On our lifting carriage a roller chain lies in an open-sided comb. Once it is in, something must close the open side. That is this part; 60 a year.

Datum: the carriage plate's inner face, and the line of the chain's pins. The plate is 8 mm thick. The chain runs vertically beyond it, its middle 56 mm from the inner face and its edges 8 mm either side of that. Its link plates reach 7.35 mm past the pin line toward the open side.

The fitter can only work from the inner face, through a window 90 mm high that spans from 9 mm before the pin line to 25 mm beyond it. Two M8 tapped holes in the plate, 44 mm apart vertically and evenly about the window's mid-height, lie 43 mm beyond the pin line.

A jerk may push the chain outward with 500 N. The hall is damp, and the part is to match the signal red of the carriage plate.

The part has to go through the window and still be screwed on from the fitter's side, so it is an angle. The foot lies on the plate's inner face. The other leg passes through the window and stands beside the chain.

That leg starts 7.8 mm beyond the pin line, 0.45 mm clear of the link plates, so the chain cannot climb out of the comb. It is 64 mm long and reaches the chain's far edge. A height of 84 mm leaves 3 mm above and below in the window.

I fold it from 6 mm sheet. The inside radius of 9 mm ends 22.8 mm beyond the pin line, just within the window's edge. A push of 500 N at 56 mm gives 500 x 56 / (84 x 6² / 6) = 56 MPa.

The foot is 50 mm long, with two 9 mm holes for the screws. Since it must be red anyway, S235 with powder coating costs less than stainless and keeps out the damp.

CAD program (OpenSCAD, mm):

```openscad
// Chain keeper. Goes in through the carriage plate's window once the chain lies in the comb's teeth, and keeps it there.
//
// X = 0 is the leg's face toward the chain, 7.8 mm beyond the pin line, and X runs away from the chain.
// Y = 0 is the plate's inner face, and Y runs out through the window. Z runs up from the window's mid-height.

$fn = 96;

BEND_R = 9;  // inside radius for 6 mm sheet
CLEAR = 9;  // M8, ISO 273 medium
ANCHOR_SCREW_GAP = 44;
ANCHOR_H = 84;
KEEPER_W = 64;
KEEPER_T = 6;
KEEPER_FOOT = 50;
KEEPER_SCREW = 35;
eps = 0.01;

// Points on an arc about a centre, from one angle to another.
function arc(centre, r, from, to, steps = $fn / 4) =
    [for (i = [0:steps]) let (a = from + (to - from) * i / steps) centre + r * [cos(a), sin(a)]];

// The section of the folded sheet: the leg along Y, the foot along X.
module folded_section() {
    centre = [KEEPER_T + BEND_R, BEND_R];
    polygon(concat(
        [[KEEPER_T, KEEPER_W], [0, KEEPER_W]],
        arc(centre, BEND_R + KEEPER_T, 180, 270),
        [[KEEPER_FOOT, -KEEPER_T], [KEEPER_FOOT, 0]],
        arc(centre, BEND_R, 270, 180)
    ));
}

difference() {
    linear_extrude(ANCHOR_H, center = true)
        folded_section();
    for (s = [-1, 1])
        translate([KEEPER_SCREW, eps, s * ANCHOR_SCREW_GAP / 2])
            rotate([90, 0, 0])
                cylinder(d = CLEAR, h = KEEPER_T + 2 * eps);
}
```
